Three indicator lamps sit on a circuit board under the cover of a pool robot. A small part must bring the light of each to the surface.

- The cover is polycarbonate, 2.6 mm thick, with a 6.66 mm hole over each lamp.
- A label 0.5 mm thick lies in a recess in the cover's outer face, with a 4.7 mm window. The part should end level with the label.
- The board's face is 7.5 mm below the cover's underside; the part must not touch it or the lamp.
- Fitted from inside. No water may pass.
- Sun, pool water, 0 to 54 °C.
- 30,000 a year.

Clear polycarbonate carries the light, and it matches the cover, so both expand alike and one cement suits both.

The part is a stepped pin, injection moulded. The 6.6 mm body fills the hole with a thin bond gap. A collar 8.4 mm across and 1 mm thick stops against the cover's underside; it sets the height and adds a flat ring of cement, so a leak has to turn a corner. The body ends level with the label's seat, where the label can stick to it, and a 4.4 mm eye rises through the window to the surface.

Below the collar a tapered stem reaches down to 5 mm under the cover. It collects light close to the lamp and leaves 2.5 mm above the board. The mould parts at the collar, so the visible eye has no parting line.

The part in build123d (millimetres):

```python
"""Light pipe."""

import functools
import math
from build123d import *

FLANGE_T = 3
COVER_T = 5.6
LABEL_T = 0.5
INDICATOR_D = 4.4
PIPE_D = 6.6
PIPE_COLLAR = 8.4


def rounded(corners, plane=Plane.XY):
    """A closed wire through corners (u, v) or (u, v, radius)."""
    points, runs, edges = [Vector(*c[:2]) for c in corners], [], []
    for k, (p, c) in enumerate(zip(points, corners)):
        run = [p]
        if len(c) > 2 and c[2]:
            a, b = (points[k - 1] - p).normalized(), (points[(k + 1) % len(points)] - p).normalized()
            half = math.radians(a.get_angle(b)) / 2
            run = [p + a * (c[2] / math.tan(half)), p + (a + b).normalized() * (c[2] / math.sin(half) - c[2]), p + b * (c[2] / math.tan(half))]
        runs.append([plane.from_local_coords(q) for q in run])
    for run, following in zip(runs, runs[1:] + runs[:1]):
        if len(run) == 3:
            edges.append(Edge.make_three_point_arc(*run))
        edges.append(Edge.make_line(run[-1], following[0]))
    return Wire(edges)


def outline(corners, plane=Plane.XY):
    return Face(rounded(corners, plane))


def half_section(points):
    """What is revolved about z: corners (r, z)."""
    return outline(points, Plane.XZ)


@functools.cache
def make_light_pipe():
    """Its shoulder lies flush with the label's seat, and the label seals over it."""
    r, eye, top = PIPE_D / 2, INDICATOR_D / 2, COVER_T - FLANGE_T
    with BuildPart() as pipe:
        revolve(half_section([(0, -5), (1.4, -5), (1.7, -1), (PIPE_COLLAR / 2, -1), (PIPE_COLLAR / 2, 0), (r, 0), (r, top - LABEL_T - 0.4), (r - 0.3, top - LABEL_T), (eye, top - LABEL_T), (eye - 0.2, top), (0, top)]), Axis.Z)
    return pipe.part


result = make_light_pipe()
```
